Rubber bands hold the circuit board on top of a small aircraft's plate and the battery underneath. This part anchors them at four places; we use 200,000 a year.

Datum: the plate's underside, z = 0; its top is at z = 6. The hole is octagonal, 2.3 mm across flats, from z = 3.75 down to 0.75, with crush ribs that close to 2.0 mm. Above it is an open pocket, at least 4 mm wide.

Two bands, each 1.3 mm thick, loop round the part directly above the top face, and two more directly below the underside. The upper pair pulls sideways with 1.7 N and upward with 0.7 N, the lower with 3.4 N and also 1.6 N downward. An elastic ring with a 1.6 mm bore, 2.5 mm high, has to stay put right under the lower pair. Nothing may hang lower than z = -22. The user presses the part in from above, once.

It is a 2 mm pin that works on both sides of the plate. Above the top face a 2.6 mm neck takes two bands under a 4.5 mm head. A 3.4 mm collar rests on the rim of the hole and carries the downward pull.

Under the collar sits an octagonal peg, 2.2 mm across flats, which the ribs grip with 0.2 mm of interference. The tail is only 2 mm, so it passes the ribs without scraping them before the peg arrives.

Below the lower bands, from z = -2.6 to -5.1, a groove of 1.7 mm takes the elastic ring. The tail runs on to z = -20.4.

The lower bands bend it most: 3.4 N x 2.05 mm = 7 N mm on a section modulus of 0.79 mm³ is 9 MPa, which suits PA6, a tough material for so thin a pin.

It is injection moulded lying in the parting, so head, collar and groove need no slides.

The model, in CadQuery:

```python
"""Band pin. z = 0 is the underside of the plate."""

import math

import cadquery as cq

GRIP = 0.2
LEAD_IN, SMALL_LEAD_IN = 0.5, 0.3
PLATE_H = 6
WEB = 1
WEB_TOP = 3.75
PIN_BOSS_H = 2
PIN_D, PIN_L, PIN_HEAD_D, PIN_HEAD_H = 2, 29, 4.5, 1.2
PIN_COLLAR_D = 3.4
PEG, PEG_L = PIN_D + GRIP, WEB + PIN_BOSS_H  # an octagon under the collar, so that the tail passes the ribs unharmed
BAND = 1.3
KEEPER_H = 2.5
KEEPER_Z = -2 * BAND
GROOVE_D = 1.7


def octagon(flats):
    a = flats / 2
    b = a * math.tan(math.pi / 8)
    return [(a, -b), (a, b), (b, a), (-b, a), (-a, b), (-a, -b), (-b, -a), (b, -a)]


shank, collar, head, neck = PIN_D / 2, PIN_COLLAR_D / 2, PIN_HEAD_D / 2, GROOVE_D / 2
under_head = PLATE_H + 2 * BAND
tip, flank = under_head - PIN_L, shank - neck

pin = (
    cq.Workplane("XZ")
    .polyline([
        (0, tip), (shank - SMALL_LEAD_IN, tip), (shank, tip + LEAD_IN),
        (shank, KEEPER_Z - KEEPER_H), (neck, KEEPER_Z - KEEPER_H + flank), (neck, KEEPER_Z - flank), (shank, KEEPER_Z),
        (shank, WEB_TOP), (collar, WEB_TOP), (collar, PLATE_H), (shank, PLATE_H), (shank, under_head),
        (head, under_head), (head, under_head + PIN_HEAD_H), (0, under_head + PIN_HEAD_H),
    ])
    .close()
    .revolve(360, (0, 0), (0, 1))
    .edges(">Z")
    .fillet(PIN_HEAD_H / 2)
)

peg = (
    cq.Workplane("XY", origin=(0, 0, WEB_TOP - PEG_L - 2 * LEAD_IN))
    .polyline(octagon(GROOVE_D)).close()
    .workplane(offset=2 * LEAD_IN)
    .polyline(octagon(PEG)).close()
    .workplane(offset=PEG_L)
    .polyline(octagon(PEG)).close()
    .loft(ruled=True)
)

result = pin.union(peg)
```
